A van driver turns three of these on each heater panel, so we need 450,000 a year. Heights are from the panel's face, positive towards the driver.

The knob goes on a glass-filled plastic stem that runs from -6.7 to 16 mm. The stem is 8 mm round with two flats, 3.2 and 2.9 mm from its axis. On the 3.2 mm flat, which lies on the pointer's side, a barb 3 mm wide stands 0.5 mm proud between -4.7 and -1.7 mm. A round well in the panel, 13.4 mm wide and 7.2 mm deep, surrounds the stem.

A clear light pipe, 6 mm along the radius, 2 mm wide and 19 mm long, sits with its outer face flush in the knob's face, 10.2 mm from the axis. Its head is 7.2 mm long and 1 mm deep. Lit marks on the panel run from 10 to 24 mm radius, and their outer ends must stay in view.

The knob may stand out 25 mm. It must take 2 N m, and come off by a straight pull without tools.

I mould the knob in black ABS as a shell with a central hub. It is 35 mm across at the rear, which gives a good grip and leaves 6.5 mm of each lit mark in view. It stands 20 mm out and clears the panel by 0.8 mm. Eleven shallow flutes help the fingers; the place at the pointer is left plain. The front edge is rounded to 3 mm.

The hub reaches down into the well, so the socket holds almost the whole length of the stem and spreads the 2 N m along the flats. As the flats are unequal, the pointer can't go on the wrong way round.

A window in the hub catches the barb. Two slits, 11 mm long, make that side of the hub a spring tongue, so the knob snaps on and comes off again at a firm pull.

The pipe is pressed into a seat 0.08 mm smaller than itself and 4 mm deep, with a recess for its head. One slide opens the window; the rest draws straight.

CAD program (FreeCAD, mm):

```python
"""Knob. z runs away from the driver, and the panel's face is at z = -36; the pointer lies on +x."""

import FreeCAD as App
import Part
from FreeCAD import Vector
from math import radians, tan

WALL = 2
DRAFT = 0.6
PLAY = 0.2
DEPTH = 34
SEAT_Z = -29.3
STEM_R = 4
STEM_FLAT = 3.2
STEM_BACK = 2.9
STEM_CATCH, TONGUE_ROOT = SEAT_Z - 2, SEAT_Z - 11
FRONT = -DEPTH - WALL
KNOB_R, KNOB_Z, KNOB_FACE, KNOB_HUB, KNOB_EDGE = 17.5, FRONT - 0.8, -56, 6, 3
PIPE_W = 6
PIPE_T = 2
PIPE_HEAD = (7.2, 1)
PIPE_GRIP = 4
POINTER_PLACE = Vector(10.2, 0, KNOB_FACE)


def prism(x0, y0, x1, y1, z0, z1, draft=DRAFT):
    """A rectangle extruded from z0 to z1; it narrows by the draft."""
    inset = abs(z1 - z0) * tan(radians(draft))
    top, bottom = (inset, 0) if z1 > z0 else (0, inset)
    # a wedge tapers along its y, which is then turned to point down
    wedge = Part.makeWedge(
        x0 + top, -max(z0, z1), y0 + top, y0 + bottom, x0 + bottom,
        x1 - top, -min(z0, z1), y1 - top, y1 - bottom, x1 - bottom,
    )
    wedge.rotate(Vector(0, 0, 0), Vector(1, 0, 0), -90)
    return wedge


def peg(r, z0, z1, draft=DRAFT):
    """A drafted round boss or core pin, of radius r at z0."""
    height = abs(z1 - z0)
    return Part.makeCone(
        r, r - height * tan(radians(draft)), height, Vector(0, 0, z0), Vector(0, 0, z1 - z0)
    )


def round_bottom(solid, radius):
    """Fillet the edges of the lowest face."""
    z = solid.BoundBox.ZMin + 0.1
    return solid.makeFillet(radius, [e for e in solid.Edges if e.BoundBox.ZMax < z])


def knob_seat(play, end):
    """The two-flat seat between a stem and its knob."""
    flats = prism(-STEM_BACK - play, -KNOB_HUB, STEM_FLAT + play, KNOB_HUB, SEAT_Z, end)
    return peg(STEM_R + play, SEAT_Z, end).common(flats)


def pipe_seat(place):
    """The press seat of a light pipe, and the recess for its head."""
    width, thickness = PIPE_W - 0.08, PIPE_T - 0.08
    head_width = PIPE_HEAD[0] + 0.1
    seat = Part.makeBox(width, thickness, PIPE_GRIP, place - Vector(width / 2, thickness / 2, 0))
    head = Part.makeBox(
        head_width, thickness, PIPE_HEAD[1], place - Vector(head_width / 2, thickness / 2, 0)
    )
    return seat.fuse(head)


def knob_window(reach):
    """The opening in a knob's hub for the stem's barb."""
    return prism(STEM_FLAT - 0.5, -1.7, reach, 1.7, STEM_CATCH + 0.1, STEM_CATCH - 3.2, 0)


def knob_hollow():
    return round_bottom(peg(KNOB_R - 2.2, KNOB_Z, KNOB_FACE + WALL, draft=1.5), KNOB_EDGE - WALL)


lean = (KNOB_Z - KNOB_FACE) * tan(radians(1.5))
flutes = []
for angle in range(30, 331, 30):
    flute = peg(4 + lean, KNOB_FACE, KNOB_Z, draft=1.5)
    flute.translate(Vector(KNOB_R + 3.4, 0, 0))
    flute.rotate(Vector(0, 0, 0), Vector(0, 0, 1), angle)
    flutes.append(flute)

knob = round_bottom(peg(KNOB_R, KNOB_Z, KNOB_FACE, draft=1.5), KNOB_EDGE)
knob = knob.cut(flutes)
knob = knob.cut(knob_hollow())
knob = knob.fuse(peg(KNOB_HUB + PLAY, KNOB_FACE + WALL, SEAT_Z))
knob = knob.fuse(prism(5, -2.2, KNOB_R - 2, 2.2, KNOB_FACE + WALL, KNOB_FACE + PIPE_GRIP))
knob = knob.cut(knob_seat(0.05, KNOB_FACE + WALL))
knob = knob.cut(knob_window(KNOB_HUB + 1))
knob = knob.cut(pipe_seat(POINTER_PLACE))
for y in (-3.5, 3.5):  # two slits make a spring tongue of the window's side
    knob = knob.cut(prism(0, y - 0.6, KNOB_HUB + 1, y + 0.6, SEAT_Z, TONGUE_ROOT))

result = knob.removeSplitter()
Part.show(result)
```
